- Holds a printer's hot end and keeps its upper part cool, so that filament softens only at the bottom.
- Heights are from the nozzle's tip, on the filament's axis.
- Below: a steel tube with a 7 mm flange, 0.8 thick, whose upper face seats at 20.4, and an M6 x 1 thread above it up to 34. It brings in 6 W.
- From 34 upward: a 4.4 mm plastic liner.
- Holder: a 16.3 mm socket from 47 to 62.3. A fork 5.8 mm thick, its top at 58.6, grips a 12 mm neck and carries the hot end.
- Air: a 30 mm fan blows from one side between 18 and 47. Its duct clips on a 22.3 mm circle, with ribs 1.3 mm thick at 23.85 and 41.35.
- Push on the filament: 60 N, downward.
- The top should stay near 45 °C in a 30 °C room.
- 150 a year.

The piece is round throughout and must conduct well, so it is turned from 6061-T6 bar in two set-ups: fins and thread first, then the mount.

Eleven fins, 22.3 mm across, 1 thick and 2.5 apart, fill the air stream, and the duct's ribs drop into their 1.5 mm gaps. They offer about 0.008 m². At 50 W/m²K, 6 W warm them by 6 / (0.008 × 50) = 15 K, which gives the 45 °C, still to be measured. The core is 9 mm, leaving 1.5 mm round the M6.

Above are two 16 mm collars with a groove 12 mm across and 6 wide. The upper collar, 3.7 high, rests on the fork and carries the 60 N. The lower one helps to hold the hot end upright.

A recess of 7.2 mm takes the tube's flange, so its depth is set by a face and not by the thread. Above the thread a 4.6 mm bore guides the liner.

The model, in FreeCAD:

```python
"""Heat sink. The lowest fin lies on z = 0."""

import math
import FreeCAD as App
import Part
from FreeCAD import Vector

LEAD_IN = 0.5
HOT_THREAD = 6
HOT_PITCH = 1
SINK_Z, SINK_L, FIN_D, FIN_T, FIN_PITCH, FINS, SINK_CORE = 19.6, 42.7, 22.3, 1, 2.5, 11, 9
COLLAR_D, COLLAR_H, GROOVE_D, GROOVE_W = 16, 3.7, 12, 6  # E3D V6 groove mount
SINK_THREAD, SINK_DRILL, SINK_RECESS_D = 16, 19, 7.2
SINK_TOP = SINK_Z + SINK_L
GROOVE_TOP = SINK_TOP - COLLAR_H
BREAK_FLANGE_T = 0.8
LINER_HOLE = 4.6


def turned(profile):
    """A solid about z from (radius, z) points."""
    points = [Vector(r, 0, z) for r, z in profile]
    face = Part.Face(Part.makePolygon(points + points[:1]))
    return face.revolve(Vector(0, 0, 0), Vector(0, 0, 1), 360)


groove, collar_foot = GROOVE_TOP - GROOVE_W / 2 - SINK_Z, FINS * FIN_PITCH
sink = Part.makeCylinder(SINK_CORE / 2, SINK_L)
fins = [Part.makeCylinder(FIN_D / 2, FIN_T, Vector(0, 0, k * FIN_PITCH)) for k in range(FINS)]
# groove mount
mount = turned([(0, collar_foot), (COLLAR_D / 2, collar_foot), (COLLAR_D / 2, groove - GROOVE_W / 2), (GROOVE_D / 2, groove - GROOVE_W / 2), (GROOVE_D / 2, groove + GROOVE_W / 2),
                (COLLAR_D / 2, groove + GROOVE_W / 2), (COLLAR_D / 2, SINK_L - LEAD_IN), (COLLAR_D / 2 - LEAD_IN, SINK_L), (0, SINK_L)])
sink = sink.multiFuse(fins + [mount]).removeSplitter()
# recess for the heat break's flange, its M6, and the liner's bore
core, recess = (HOT_THREAD - HOT_PITCH) / 2, SINK_RECESS_D / 2
bore = turned([(0, 0), (recess, 0), (recess, BREAK_FLANGE_T), (HOT_THREAD / 2, BREAK_FLANGE_T), (HOT_THREAD / 2, SINK_THREAD), (core, SINK_THREAD), (core, SINK_DRILL),
               (LINER_HOLE / 2, SINK_DRILL + (core - LINER_HOLE / 2) * math.tan(math.radians(31))), (LINER_HOLE / 2, SINK_L), (0, SINK_L)])
sink = sink.cut(bore).removeSplitter()

result = sink
Part.show(result)
```
